When a vehicle's deck rises 25 mm, a gap opens between the underside of its beam and the top of the frame's end wall, 31 mm below, and a 12 mm finger must not get through. Fill that gap across the beam, from the end of a cross member's web at y = 283 mm to the inner face of the beam's outer leg at y = 440 mm (from the deck's centreline), where the fold has an inside radius of 8 mm. What fills it continues that web, which stands 2 mm inward of the end wall's inner face, and so sinks beside the wall when the deck goes down. With the deck down, a bearing block's top comes within 23 mm of the beam's underside, directly below; no load acts, and each deck has four such places, 400 a year.

Two heights bracket the depth. It must exceed 31 − 12 = 19 mm to stop the finger, and stay below 23 mm to miss the bearing block. At 21 mm it leaves a 10 mm gap with the deck up and 2 mm of clearance with it down.

A flat plate of S355, 5 mm thick, is welded under the beam. It matches the beam's thickness, so the fillet is easy to run without burning through.

The plate spans y = 284 to 439, leaving 1 mm at each end for fitting. Its upper outer corner is cut off at 8 × 8 mm, because a square corner would ride on the inside of the fold and hold the plate away from the beam. Laser cutting makes the outline complete, with no bend or hole.

The part in CadQuery (millimetres):

```python
"""Deck apron. Carries the deck rail's web on under a beam, so that no finger reaches into the body under the raised deck.
Drawn flat: x is the distance from the deck's centreline (the brief's y), and y points up from the beam's underside."""

import cadquery as cq

BAR_WIDTH = 130
BAR_Y = 380
BAR_OUT = BAR_Y + BAR_WIDTH / 2
BEAM_T = 5
BEAM_IN = 283
BEAM_BEND = 8
APRON_DEPTH = 21

inner, outer = BEAM_IN + 1, BAR_OUT - BEAM_T - 1
apron = (
    cq.Workplane("XY")
    .polyline([(inner, 0), (inner, -APRON_DEPTH), (outer, -APRON_DEPTH), (outer, -BEAM_BEND), (outer - BEAM_BEND, 0)])
    .close()
    .extrude(BEAM_T)
)

result = apron
```
